The first gear on a tiny motor in a cat toy. The shaft is 0.8 mm, knurled, and sticks out 3.6 mm from the can's front face, which is the datum. The can's own nose takes up the first 0.5 mm.

It drives a nylon wheel of 30 teeth, module 0.3 and 20°, with its profile shifted in by 0.3 module. The wheel's axis is 5.87 mm away, and its 1 mm face lies between 1.4 and 2.4 mm from the datum, with up to 0.15 mm of float outward. The motor goes into its housing with the gear already on, through a 3.8 mm hole. It runs at 18,000 rpm and stalls at 0.33 mN m, often, because cats grab the wheels. Two per toy, so 400,000 a year.

At module 0.3 the 5.87 mm between axes leaves nine teeth. So few would be undercut deeply, so the profile is shifted out by 0.3 module to match the wheel, which thickens the roots. The tips then measure 3.48 mm and pass the 3.8 mm hole.

The load is small: 0.33 mN m / 1.35 mm = 0.24 N at the teeth. The grip on the shaft matters more, so the gear is 2.1 mm long where the wheel needs little over 1 mm. The bore is 0.79 mm, 0.01 mm under the shaft before the knurl counts, and 0.67 mm of wall stays between it and the tooth roots. A lead-in starts the shaft straight under a hand press.

Acetal takes up little water, so the bore keeps its size and its grip. It is injection moulded and gated on the inner face, at the root of a tooth.

CAD program (CadQuery, mm):

```python
"""Pinion, along Z: its inner face, at z = 0, stands 1.3 mm out from the can's front face."""

import math
import cadquery as cq

MODULE = 0.3
PRESSURE_ANGLE = 20
SHIFT = 0.3
THINNING = 0.02
PINION_TEETH = 9
MOTOR_SHAFT_D = 0.8
PINION_L = 2.1
PINION_GRIP = 0.01


def polar(radius, angle):
    return radius * math.cos(math.radians(angle)), radius * math.sin(math.radians(angle))


def teeth(count):
    """Involute spur teeth; the pinions are shifted out and their wheels in."""
    shift, angle = SHIFT if count == PINION_TEETH else -SHIFT, math.radians(PRESSURE_ANGLE)
    pitch = MODULE * count / 2
    base, tip, root = pitch * math.cos(angle), pitch + MODULE * (1 + shift), pitch - MODULE * (1.25 - shift)

    def half(r):
        roll = math.acos(min(base / r, 1))
        return math.degrees((math.pi / 2 + 2 * shift * math.tan(angle) - THINNING / MODULE) / count + math.tan(angle) - angle - math.tan(roll) + roll)

    # each flank is an arc through three points of the involute, which is carried on radially below its base circle
    flank = [root, (max(root, base) + tip) / 2, tip] if root > base - 0.1 else [root, pitch, tip]
    gear = cq.Workplane("XY").moveTo(*polar(root, -half(root)))
    for k in range(count):
        at = 360 * k / count
        rise, fall = ([polar(r, at + side * half(r)) for r in flank] for side in (-1, 1))
        gear = (
            gear.threePointArc(rise[1], rise[2])
            .lineTo(*fall[2])
            .threePointArc(fall[1], fall[0])
            .lineTo(*polar(root, at + 360 / count - half(root)))
        )
    return gear.close()


def bore(d, length, lead_in=0.1):
    """A straight bore from z = 0, with a lead-in at that end."""
    return (
        cq.Workplane("XZ")
        .polyline([(0, 0), (d / 2 + lead_in, 0), (d / 2, lead_in), (d / 2, length), (0, length)])
        .close()
        .revolve(360, (0, 0, 0), (0, 1, 0))
    )


result = teeth(PINION_TEETH).extrude(PINION_L).cut(bore(MOTOR_SHAFT_D - PINION_GRIP, PINION_L, 0.2))
```
